A cart's pull handle ends in a steel fork, and the handle's tube is much narrower than the gap. We need a piece that fills the gap, keeps the tube in the middle and covers the joint. The fork's ears stand 42 mm apart when clamped on a steel sleeve of 12 mm outside diameter, which runs across through the tube and stays still. The tube is 19 mm outside, and a doubler welded over its last 40 mm brings its end to 24 mm. This end has a 12.3 mm cross hole and reaches 19 mm behind the sleeve's axis. The fork's back wall is 37 mm behind that axis, with 7.5 mm inside corners. The piece swings with the handle through 124 degrees. The sleeve takes the pulling and turning loads; this piece only sees side thrust, up to 150 N, and knocks. It stays outdoors from -15 to 60 °C. 40,000 a year.

With the sleeve taking the heavy loads, plastic will do, and it doesn't rust or scratch the painted ears. I mould it in PP, an impact grade because of knocks in frost, black and stabilised against sunlight, which would otherwise make it brittle.

A closed socket, 30 mm outside, slips over the tube's end. Its bore starts at 24.4 mm and widens toward the mouth, so the core pulls out. Two round cheeks, 60 mm across and 4 mm thick, face the ears. They measure 41 mm over their outer faces, which leaves 1 mm of float to swing freely. Their 30 mm radius stays clear of the fork's back wall.

An 18 mm boss around the sleeve joins cheeks and socket and passes the side thrust across. A 3 mm web ties them together as well. The walls stay between 2.3 mm, at the socket's mouth, and 4 mm, in the cheeks. The web is three quarters as thick as the cheeks, more than the usual 50 to 60%, so it may leave a faint sink line on their outer faces. That does no harm, as most of it lies behind the ears. The mould parts along the web, with one slide for the socket and two for the cross hole.

The model, in CadQuery:

```python
"""Coupling."""

import math

import cadquery as cq

SIDES = (-1, 1)
FLOAT = 1  # end play of what turns, with room for the powder coat
WALL = 3
TUBE_TAIL = 19
HANDLE_SLEEVE, HANDLE_HOLE = (9, 12, 42), 12.3  # bore, outside, length: the bolt clamps it in the fork, and the handle turns on it
DOUBLER_D = 24
CHEEK_D, CHEEK_T, COUPLING_W, SOCKET_D, SOCKET_L, BOSS_D = 60, 4, HANDLE_SLEEVE[2] - FLOAT, DOUBLER_D + 2 * WALL, 38, 18


def mirrored(half):
    """The corners of an outline that is symmetric about the x axis, from those of its half."""
    return half + [(x, -y) for x, y in reversed(half)]


def coupling_socket():
    """The room for the handle tube and its doubler, with its draft."""
    r = DOUBLER_D / 2 + 0.2
    r_mouth = r + (SOCKET_L + TUBE_TAIL) * math.tan(math.radians(0.5))
    return (
        cq.Workplane("XY")
        .polyline([(-SOCKET_L, 0), (TUBE_TAIL, 0), (TUBE_TAIL, r), (-SOCKET_L, r_mouth)])
        .close()
        .revolve(360, (0, 0, 0), (1, 0, 0))
    )


cheeks = (
    cq.Workplane("XY")
    .pushPoints([(0, s * (COUPLING_W - CHEEK_T) / 2) for s in SIDES])
    .rect(CHEEK_D + 4, CHEEK_T)
    .extrude(CHEEK_D / 2 + 1, both=True, taper=0.6)
    .intersect(cq.Workplane("XZ").circle(CHEEK_D / 2).extrude(COUPLING_W / 2 + 1, both=True))
)
boss = cq.Workplane("XZ").circle(BOSS_D / 2).extrude((COUPLING_W - CHEEK_T) / 2, both=True)

# web from the socket to the cheeks
web = (
    cq.Workplane("XY")
    .polyline(mirrored([(TUBE_TAIL, (COUPLING_W - CHEEK_T) / 2), (2 - CHEEK_D / 2, (COUPLING_W - CHEEK_T) / 2), (1 - SOCKET_L, SOCKET_D / 2 - 1)]))
    .close()
    .extrude(WALL / 2, both=True)
)
socket = (
    cq.Workplane("XY")
    .polyline([(-SOCKET_L, 0), (TUBE_TAIL + WALL, 0), (TUBE_TAIL + WALL - 0.3, SOCKET_D / 2), (0.3 - SOCKET_L, SOCKET_D / 2)])
    .close()
    .revolve(360, (0, 0, 0), (1, 0, 0))
)

coupling = (
    cheeks.union(boss)
    .union(web)
    .union(socket)
    .cut(coupling_socket())
    .cut(cq.Workplane("XZ").circle(HANDLE_HOLE / 2).extrude(COUPLING_W, both=True))
)

result = coupling
```
